Show tenths of a turn in a window of a valve's handwheel: that is this drum's job. It idles on a radial axle carried round by the wheel. Radii are from the wheel's axis, heights from the drum's axle.

- Axle: 2.5 mm pin.
- It rolls on a fixed crown of 18 teeth at radius 8.6 to 9.9 mm. They stand on a flat 10.5 mm below the axle and are 2.3 mm high, 1.9 mm wide at the root and 0.7 mm at the tip.
- One wheel turn must give one drum turn, with ten digits.
- Window: 6.5 x 5 mm, centred at radius 15.4 mm, its lower edge 8.3 mm above the axle.
- Room: radius 7.7 to 17.9 mm, where the next drum begins. Inside radius 11 mm there is 10.3 mm of height above the axle.
- Load: its own friction only. Damp air, warm from the valve.
- 20,000 a year; it should run unlubricated.

Acetal runs dry on a steel pin and takes printed digits against a white ground, so the drum is injection moulded in it, parted between gear and band.

Equal tooth counts give one turn for one turn, hence 18 teeth. With module 1 the pitch radius is 9 mm and the tips reach 10 mm, 0.5 mm short of the flat the crown stands on. The gear is 2.4 mm wide and covers the crown's whole tooth length. Its teeth are thinned by 0.1 mm for backlash.

Beside the gear, a band of 15.5 mm diameter carries the digits, 0.55 mm below the window's edge. Ten small notches mark their places. The band is cored out to a 1.3 mm wall around a slim hub, which keeps it round as it cools. A 2.7 mm bore leaves 0.2 mm of play on the pin.

The part in FreeCAD (millimetres):

```python
"""Tenths drum. Its axle is z, which runs outward from the gear's inner face at radius 8 mm; TENTHS holds radii from the wheel's axis."""

import math
import FreeCAD as App
import Part
from FreeCAD import Vector

CORE_DRAFT = 0.7
ROOT_R = 0.6
DRUM_D, DRUM_HUB_D, DRUM_WALL, DRUM_BORE, TICK = 15.5, 4.4, 1.3, 2.7, 0.4
TENTHS = (8, 17.4, 17.7)
MODULE, TEETH, GEAR_W, BACKLASH = 1, 18, 2.4, 0.1

Z_AXIS = Vector(0, 0, 1)


def turned(*outline):
    """Revolves an outline of (diameter, height), closed along its axis."""
    corners = [(0, outline[0][1])] + [(d / 2, z) for d, z in outline] + [(0, outline[-1][1])]
    points = [Vector(x, 0, z) for x, z in corners]
    return Part.Face(Part.makePolygon(points + points[:1])).revolve(Vector(0, 0, 0), Z_AXIS, 360)


def tick_outline(grow, z):
    """The triangle of a tick at height z, with its sides moved out by grow."""
    tip = -TICK - grow / math.sin(math.atan(1.25))
    back = TICK + grow
    half = 1.25 * (back - tip)
    points = [Vector(tip, 0, z), Vector(back, -half, z), Vector(back, half, z)]
    return Part.makePolygon(points + points[:1])


def drum_band(start, places, digits):
    """The cored band that carries the digits, with a tick for each, and the hub."""
    inner, floor, end, hub = DRUM_D - 2 * DRUM_WALL, start + 0.8, places[1] - places[0], places[2] - places[0]
    band = turned((DRUM_D, start), (DRUM_D - 0.14, end), (inner, end), (inner - 0.2, floor), (DRUM_HUB_D + 0.15, floor), (DRUM_HUB_D, hub))
    band = band.makeFillet(ROOT_R, [e for e in band.Edges if abs(e.CenterOfMass.z - floor) < 0.1])
    height = end - start
    tick = Part.makeLoft(
        [tick_outline(0, 0), tick_outline(height * math.tan(math.radians(CORE_DRAFT)), height)],
        True,  # solid
        True,  # ruled
    )
    tick.translate(Vector(DRUM_D / 2, 0, start))
    ticks = [tick.rotated(Vector(0, 0, 0), Z_AXIS, 90 + i * 360 / digits) for i in range(digits)]
    return band.cut(ticks)


pitch, angle = MODULE * TEETH / 2, math.radians(20)
base = pitch * math.cos(angle)


def flank(r, side=1):
    roll = math.acos(min(base / r, 1))
    half = (math.pi * MODULE / 2 - BACKLASH) / (2 * pitch) + math.tan(angle) - angle - math.tan(roll) + roll
    return Vector(r * math.cos(half), side * r * math.sin(half), 0)


root, tip = pitch - 1.5 * MODULE, pitch + MODULE
tooth = Part.Face(
    Part.Wire(
        [
            Part.LineSegment(flank(root, -1), flank(base, -1)).toShape(),
            Part.Arc(flank(base, -1), flank(pitch + 0.2, -1), flank(tip, -1)).toShape(),
            Part.LineSegment(flank(tip, -1), flank(tip)).toShape(),
            Part.Arc(flank(tip), flank(pitch + 0.2), flank(base)).toShape(),
            Part.LineSegment(flank(base), flank(root)).toShape(),
            Part.LineSegment(flank(root), flank(root, -1)).toShape(),
        ]
    )
).extrude(Vector(0, 0, GEAR_W))
teeth = [tooth.rotated(Vector(0, 0, 0), Z_AXIS, i * 360 / TEETH) for i in range(TEETH)]

drum = Part.makeCylinder(pitch - 1.25 * MODULE, GEAR_W)
drum = drum.multiFuse(teeth)
drum = drum.fuse(drum_band(GEAR_W, TENTHS, 10))
drum = drum.cut(Part.makeCylinder(DRUM_BORE / 2, TENTHS[2]))

result = drum.removeSplitter()
Part.show(result)
```
